Thirty-two component tapes, 8 mm wide to EIA-481, must lie side by side at a pitch of 12 mm and run to a pick line, each guided closely enough for a nozzle to find its parts. From the middle of that line at deck level, x outboard and y along it, two arms 20 mm wide stand at y = ±210, 12 high as far as x = 66.5, where they rise to 29, with holes over M5 threads in the deck at x = 16 and 50 and a 4 mm dowel standing up to z = 27 at x = 33, and the tapes' top lies at z = 28. Paper tape is up to 1.1 mm thick and 8.3 wide, plastic tape has pockets below, a feeding tooth dips through the sprocket holes at the -y edge, a thin spring cover is held down between the lanes at x = -4.5 and 34, empty tape returns underneath, and a nozzle may press with 20 N; 300 a year.

All lanes are milled into one bar of 6061 in a single set-up, with the dowel holes. Their pitch then depends on the machine tool, not on how 32 guides are assembled.

The block bridges the arms and is 16 mm thick, from their tops to the tape's. Beneath it 12 mm stay free for empty tape. Each lane is 8.4 mm wide, 0.1 more than the widest tape, with ledges 1.2 mm deep for the thickest paper. Between the ledges a channel 6.5 mm wide goes down to 4 mm for plastic pockets. It starts 1 mm from the tape's edge, so the tooth has room below the sprocket holes.

Under the channels 12 mm of metal remain: 20 N in the middle bends it by 20 x 400³ / (48 x 69,000 x 10,700) = 0.04 mm. One dowel sits in a round hole, the other in a slot that takes up errors in length. M2 threads on every rib hold the cover.

CAD program (FreeCAD, mm):

```python
"""Side lane block. z = 0 is its underside, which lies on the arms 12 mm above the deck; x and y are the brief's."""

import math

import FreeCAD as App
import Part
from FreeCAD import Vector

BOTH = (-1, 1)
PITCH = {2: 0.4, 3: 0.5, 4: 0.7, 5: 0.8, 6: 1}
CLEARANCE = {2: 2.4, 3: 3.4, 4: 4.5, 5: 5.5}
DOWEL_SLIP = 4.02
LEAD_IN = 0.5
WORK_H = 28  # tapes and board above the deck; spent tape runs beneath them
SIDE_TAPES = (8,) * 32
HALF_SPAN = 195  # from the middle to a side plate, PLATE_T thick, on whose outside the arm lies
ARM_X, ARM_W, ARM_T = (8, 200), 20, 12
RIB, LANE_PLAY, LANE_LEDGES = 4, 0.4, (1, 0.5)  # EIA-481: a tape is 0.3 over its width at most, and flat for 0.6 beside its pockets
LANE_ENTRY, LANE_EXIT = 66, -8
NARROW_DEPTHS = (1.2, 4)  # ledges and floor: only 8 mm tape is paper, 1.1 thick at most
LANE_SCREW_X = (16, 50)
LANE_DOWEL_X = 33
DOWEL_SLOT = 1.5
DOWEL_SLOT_H = 7
DOWEL_RELIEF = 8
COVER_SCREW_X = (-4.5, 34)
PLATE_T = 5
OUTLINE_R = 7.5


def drill(x, y, z, d, depth):
    """A cylinder that goes down from z."""
    return Part.makeCylinder(d / 2, depth, Vector(x, y, z - depth))


def countersink(x, y, z, d, hole):
    depth = (d - hole) / 2
    return Part.makeCone(hole / 2, d / 2, depth, Vector(x, y, z - depth))


def tap(x, y, z, size, depth):
    """A blind thread, with its tapping hole two pitches deeper."""
    thread = drill(x, y, z, size, depth)
    return thread.fuse(drill(x, y, z, size - PITCH[size], depth + 2 * PITCH[size]))


def seat(x, y, z, d, depth):
    """A bore that locates something, chamfered at the face it is drilled from: here the top, while the dowel enters from beneath."""
    return drill(x, y, z, d, depth).fuse(countersink(x, y, z, d + 2 * LEAD_IN, d))


def dowel_slot(x, y, height):
    """Locates in x only; it is relieved from beneath."""
    r, h = DOWEL_SLIP / 2, DOWEL_SLOT / 2
    a, b = Vector(x + r, y - h, 0), Vector(x + r, y + h, 0)
    c, d = Vector(x - r, y + h, 0), Vector(x - r, y - h, 0)
    outline = Part.Wire([
        Part.LineSegment(a, b).toShape(),
        Part.Arc(b, Vector(x, y + h + r, 0), c).toShape(),
        Part.LineSegment(c, d).toShape(),
        Part.Arc(d, Vector(x, y - h - r, 0), a).toShape(),
    ])
    slot = Part.Face(outline).extrude(Vector(0, 0, height))
    return slot.fuse(Part.makeCylinder(DOWEL_RELIEF / 2, height - DOWEL_SLOT_H, Vector(x, y, 0)))


def lanes_width(tapes):
    return sum(w + RIB for w in tapes)


def ribs(tapes):
    return [lanes_width(tapes[:k]) - lanes_width(tapes) / 2 for k in range(len(tapes) + 1)]


def lanes(tapes):
    """Middle and tape width of each lane."""
    return [(rib + (w + RIB) / 2, w) for rib, w in zip(ribs(tapes), tapes)]


def cover_screws(tapes):
    return [(x, y) for x in COVER_SCREW_X for y in ribs(tapes)]


def block_outline(half_length, half_lanes):
    """The bridge from arm to arm, wider along the lanes, with its two inner corners rounded."""
    x, r = ARM_X[0], OUTLINE_R
    bend = r * (1 - math.sqrt(0.5))
    arms = Part.makePolygon([
        Vector(x, -half_lanes - r, 0),
        Vector(x, -half_length, 0),
        Vector(LANE_ENTRY, -half_length, 0),
        Vector(LANE_ENTRY, half_length, 0),
        Vector(x, half_length, 0),
        Vector(x, half_lanes + r, 0),
    ])
    exit_side = Part.makePolygon([
        Vector(x - r, half_lanes, 0),
        Vector(LANE_EXIT, half_lanes, 0),
        Vector(LANE_EXIT, -half_lanes, 0),
        Vector(x - r, -half_lanes, 0),
    ])
    upper, lower = [
        Part.Arc(
            Vector(x, j * (half_lanes + r), 0),
            Vector(x - bend, j * (half_lanes + bend), 0),
            Vector(x - r, j * half_lanes, 0),
        ).toShape()
        for j in (1, -1)
    ]
    return Part.Wire([arms, upper, exit_side, lower])


def lane_block(tapes):
    """A bridge from arm to arm, under which the spent tapes of a side bank run back and off the deck."""
    t = WORK_H - ARM_T
    ends = [j * (HALF_SPAN + PLATE_T + ARM_W / 2) for j in BOTH]
    outline = block_outline(ends[1] + ARM_W / 2, lanes_width(tapes) / 2 + RIB)
    block = Part.Face(outline).extrude(Vector(0, 0, t))

    length = LANE_ENTRY - LANE_EXIT
    ledge, floor = NARROW_DEPTHS
    slots = []
    for y, width in lanes(tapes):
        w = width + LANE_PLAY
        tape = Part.makeBox(length, w, ledge, Vector(LANE_EXIT, y - w / 2, t - ledge))
        pockets = Part.makeBox(length, width - sum(LANE_LEDGES), floor,
                               Vector(LANE_EXIT, y - width / 2 + LANE_LEDGES[0], t - floor))
        slots.append(tape.fuse(pockets))
    block = block.cut(slots)

    holes = [drill(x, y, t, CLEARANCE[5], t) for x in LANE_SCREW_X for y in ends]
    holes.append(seat(LANE_DOWEL_X, ends[0], t, DOWEL_SLIP, t))
    holes.append(dowel_slot(LANE_DOWEL_X, ends[1], t))
    holes += [tap(x, y, t, 2, 4.5) for x, y in cover_screws(tapes)]
    return block.cut(holes).removeSplitter()


result = lane_block(SIDE_TAPES)
Part.show(result)
```
